A robot's column, 120 mm across, slides 300 mm and turns 340° through a top plate. This part keeps the column's wiping seal in that plate.

- Datum: column axis, and the plate's underside.
- The seal ring is 130 mm outside, 120.2 inside and 5.8 tall. It floats sideways in soft foam, in a pocket 140 mm wide that runs from 3 to 9 mm above the underside.
- Below the pocket the plate is recessed to 160.7 mm across. Six M3 threads lie on a 150 mm circle.
- Just beyond the top of the stroke two 20 mm rubber bumpers strike the underside, centred 84 mm from the axis, so nothing may stand proud there.
- The column must never touch this part.
- Clean-room air; 200 needed yearly.

The part is a flat ring that holds up a light seal, so its bore is the one real decision. It must clear a column that may run slightly off centre, and still carry the seal ring. At 123 mm it leaves 1.5 mm round the column and a ledge of 3.5 mm under the ring.

The outside is 160 mm, which leaves 0.35 mm all round for a laser-cut edge. Sheet of 3 mm fills the recess flush, because the bumpers overlap the ring's outer edge and need a level face. The six M3 holes are countersunk for the same flush underside; the heads take only about 1.7 mm of the thickness.

5052 sheet needs nothing but cutting, countersinking and anodising. A turned ring would waste a thick blank for no gain, as no fit depends on either diameter.

The part in CadQuery (millimetres):

```python
"""Seal retainer, drawn upside down: z = 0 lies against the plate, 3 mm above its underside, and the countersunk face at z = 3 is flush with that underside."""

import cadquery as cq

CLEARANCE = {2: 2.4, 2.5: 2.9, 3: 3.4, 4: 4.5, 5: 5.5, 6: 6.6, 8: 9}
SUNK_HEAD = 2.24  # ISO 10642, times the thread
SEAL_RETAINER_OD = 160
SEAL_RETAINER_T = 3
COLUMN_OD = 120


def make_seal_retainer():
    return (
        cq.Workplane("XY")
        .circle(SEAL_RETAINER_OD / 2)
        .circle((COLUMN_OD + 3) / 2)
        .extrude(SEAL_RETAINER_T)
        .faces(">Z")
        .workplane(origin=(0, 0, SEAL_RETAINER_T))
        .polarArray(150 / 2, 30, 360, 6)
        .cskHole(CLEARANCE[3], SUNK_HEAD * 3, 90)
    )


result = make_seal_retainer()
```
